A cube-like USB camera, 24 mm wide, 15 deep and 24 high, has to be held down on a robot's deck without screws of its own, looking forward through a clear dome. From the centre of the camera's base, with x to the right as seen from the front and y to the rear, its M12 lens points along -y at a height of 12 mm, its USB plug leaves on the right about y = 3 and 16 mm up, and the deck has M3 threads at (±21, -5.5); a 1.5 mm foam pad on its top is to be squeezed to 1 mm. The dome is 25 mm ahead, a battery holder 14.8 mm behind, and a radio stands 19 mm to the left from y = 0 rearward; five are needed a year.

With no screw holes in the camera, the simplest hold is a cap that comes down over it and presses it on the deck. The pocket is 24.4 x 15.4 mm, so it locates the camera within 0.2 mm on each side. It is 25 mm high, which leaves exactly the 1 mm for the squeezed foam. The foam takes up the tolerances, and the hood's feet can still sit flat.

Five a year and a deep pocket with openings on two sides point to resin printing. The hood is printed on its roof with the pocket open upward, so no supports touch the fitting faces.

Outside it measures 34 x 20 x 27 mm, which clears the radio and the battery holder. Ears 2 mm thick carry the M3 screws in front of the radio. The front has a 12.6 mm hole, so the lens can be screwed in after the hood is on. A window of 8 x 12 mm on the right passes the USB plug.

The part in build123d (millimetres):

```python
"""Camera hood. Comes down over the camera and presses it on the deck through a foam pad."""

from build123d import *

CLEAR = {2: 2.4, 2.5: 2.9, 3: 3.4, 5: 5.3}  # clearance holes by thread
LEAD_IN = 0.4  # chamfer at the mouth of each seat and pocket
FIT = 0.2
CAMERA_W = 24
CAMERA_L = 15
LENS_UP = 12
HOOD_W, HOOD_L, HOOD_H, HOOD_EAR_X, HOOD_EAR_Y, FOOT_T = 34, 20, 27, 21, -5.5, 2
PAD_SQUEEZED = 1
UP = (Align.CENTER, Align.CENTER, Align.MIN)

with BuildPart() as hood:
    Box(HOOD_W, HOOD_L, HOOD_H, align=UP)
    chamfer(hood.edges().filter_by(Axis.Z) + hood.edges().group_by(Axis.Z)[-1], 0.6)
    with BuildSketch():
        with Locations((0, HOOD_EAR_Y)):
            SlotCenterToCenter(2 * HOOD_EAR_X, 7.5)
            with GridLocations(2 * HOOD_EAR_X, 0, 2, 1):
                Circle(CLEAR[3] / 2, mode=Mode.SUBTRACT)
    extrude(amount=FOOT_T)
    Box(CAMERA_W + 2 * FIT, CAMERA_L + 2 * FIT, CAMERA_W + PAD_SQUEEZED, align=UP, mode=Mode.SUBTRACT)
    chamfer(hood.faces().sort_by(Axis.Z)[0].inner_wires().sort_by(SortBy.LENGTH)[-1].edges(), LEAD_IN)
    with BuildSketch(Plane.XZ):  # for the M12 lens
        with Locations((0, LENS_UP)):
            Circle(6.3)
    extrude(amount=HOOD_L, mode=Mode.SUBTRACT)
    with BuildSketch(Plane.YZ):  # for the USB lead's plug
        with Locations((3, 16)):
            RectangleRounded(8, 12, 2)
    extrude(amount=HOOD_W, mode=Mode.SUBTRACT)

result = hood.part
```
